In a needle's tendon drive, a small motor must be held above the free end of a guide rail. The rail is 12 mm wide and 8 mm high, with screw holes 25 mm apart that can be used from below. The motor is 8 mm across, and its axis lies 24.3 mm above the rail's foot. From the third hole from the free end, its smooth body may be gripped between 6.5 and 36 mm forward; behind that sits the encoder. A separate cap closes over the motor from above. The tendon loads the motor along its axis with up to 55 N. Ten are needed a year, for indoor use.

Ten a year and a load of 55 N suit a PETG print. The foot is 43 mm long and straddles the rail with a 12.3 mm channel, so its cheeks stop it from twisting. Two M3 inserts in the channel's roof take screws from below. The pull acts 16.3 mm above the rail: 55 x 16.3 / 25 = 36 N on a screw.

A pillar 15 mm long carries half of the motor's 8 mm groove. It grips only the smooth body and stays 0.5 mm off the encoder. The pillar's top ends 0.3 mm below the motor's axis, so that the cap's screws pinch the motor before the faces meet. They form their own threads in 2.3 mm holes. It prints standing on its cheeks, with supports in the channel.

The model, in FreeCAD:

```python
"""Motor holder.

x runs forward from the middle of the foot, which is 14.5 ahead of the rail's third hole; z runs up from the rail's foot.
"""

import FreeCAD as App
import Part
from FreeCAD import Vector

X = Vector(1, 0, 0)
Z = Vector(0, 0, 1)
NZ = Vector(0, 0, -1)
BOTH = (-1, 1)
FORMING_PILOT = 2.3  # for 2.9 thread-forming screws in a print


def about(size, middle=0):
    return (middle - size / 2, middle + size / 2)


SPINDLE_OFF = 24.3
GUIDE_X = 52
GUIDE_W = 12
GUIDE_H = 8
GUIDE_HOLES = [GUIDE_X + 12.5 + 25 * k for k in range(7)]
SPLIT = 0.3  # half the gap that a cap's screws draw on
SEAT_X, SEAT_L, SEAT_W, SEAT_TOP, SEAT_CHEEK = 129, 43, 25.4, 14.5, 3
SEAT_PILLAR_L, SEAT_PILLAR_W, SEAT_SCREW_Y = 15, 39, 15.5
TMOTOR_D = 8


def block(x, y, z):
    return Part.makeBox(x[1] - x[0], y[1] - y[0], z[1] - z[0], Vector(x[0], y[0], z[0]))


def rods(points, along, d, length):
    return [Part.makeCylinder(d / 2, length, Vector(*p), along) for p in points]


INSERT_D, INSERT_L = {2.5: 3.5, 3: 4}, 4
SPLIT_LOW = SPINDLE_OFF - SPLIT


def channel(d, length, off=SPINDLE_OFF):
    return rods([(-length / 2, 0, off)], X, d, length)


SEAT_SCREWS = [(0, s * SEAT_SCREW_Y) for s in BOTH]

seat = block(about(SEAT_L), about(SEAT_W), (SEAT_CHEEK, SEAT_TOP))
pillar = block(about(SEAT_PILLAR_L), about(SEAT_PILLAR_W), (SEAT_CHEEK, SPLIT_LOW))
holder = seat.fuse(pillar).removeSplitter()
holder = holder.cut(block(about(SEAT_L), about(GUIDE_W + 0.3), (0, GUIDE_H)))

cutters = channel(TMOTOR_D, SEAT_PILLAR_L)
cutters += rods([(x - SEAT_X, 0, GUIDE_H) for x in GUIDE_HOLES[2:4]], Z, INSERT_D[3], INSERT_L + 1)
cutters += rods([(x, y, SPLIT_LOW) for x, y in SEAT_SCREWS], NZ, FORMING_PILOT, 8)
for cutter in cutters:
    holder = holder.cut(cutter)

result = holder.removeSplitter()
Part.show(result)
```
